Each of an instrument's three slides finds its home position when a thin flag enters a slotted optical sensor. The same flag should serve all three. On every slide it sits on two M4 screws 12 mm apart, in line with the travel. From that screw line, the sensor's mouth is 7 mm away on one slide and 8 mm on the others, and the slot's floor 15 or 16 mm. The slot is 5 mm wide, its middle 0.5 mm out from the face that the flag is screwed to, and the sensor is 7 mm long in the direction of travel. The flag must enter by at least 5 mm. It carries no load. Yearly need: 900.

One shape fits all three places if its tab suits the nearest floor and the farthest mouth. A tab that ends 14 mm from the screws enters 6 or 7 mm and stays 1 mm or more off the floor.

I laser it flat from 1 mm stainless 304, with no bends, so its plane is set by the face it is screwed to. In the middle of the 5 mm slot it has 2 mm on each side. The tab is 10 mm wide, longer than the 7 mm sensor.

The base is 24 x 10 mm with two 4.5 mm holes, which leave a little play to adjust home. Its edge is 5 mm from the screw line, so it passes the sensor's mouth with 2 mm to spare. Tumbling takes off the burrs.

The part in CadQuery (millimetres):

```python
"""Home flag."""

import cadquery as cq

SIDES = (-1, 1)
CLEAR = {3: 3.4, 4: 4.5, 5: 5.5}
THIN = 1
FLAG_PITCH, FLAG_REACH = 12, 14

tab = (
    cq.Workplane("XY")
    .box(10, FLAG_REACH, THIN, centered=(True, False, False))
    .edges("|Z")
    .fillet(1)
)

flag = (
    cq.Workplane("XY")
    .box(2 * FLAG_PITCH, 10, THIN, centered=(True, True, False))
    .edges("|Z")
    .fillet(1)
    .union(tab)
    .faces(">Z")
    .workplane(origin=(0, 0, 0))
    .pushPoints([(s * FLAG_PITCH / 2, 0) for s in SIDES])
    .hole(CLEAR[4])
)

result = flag
```
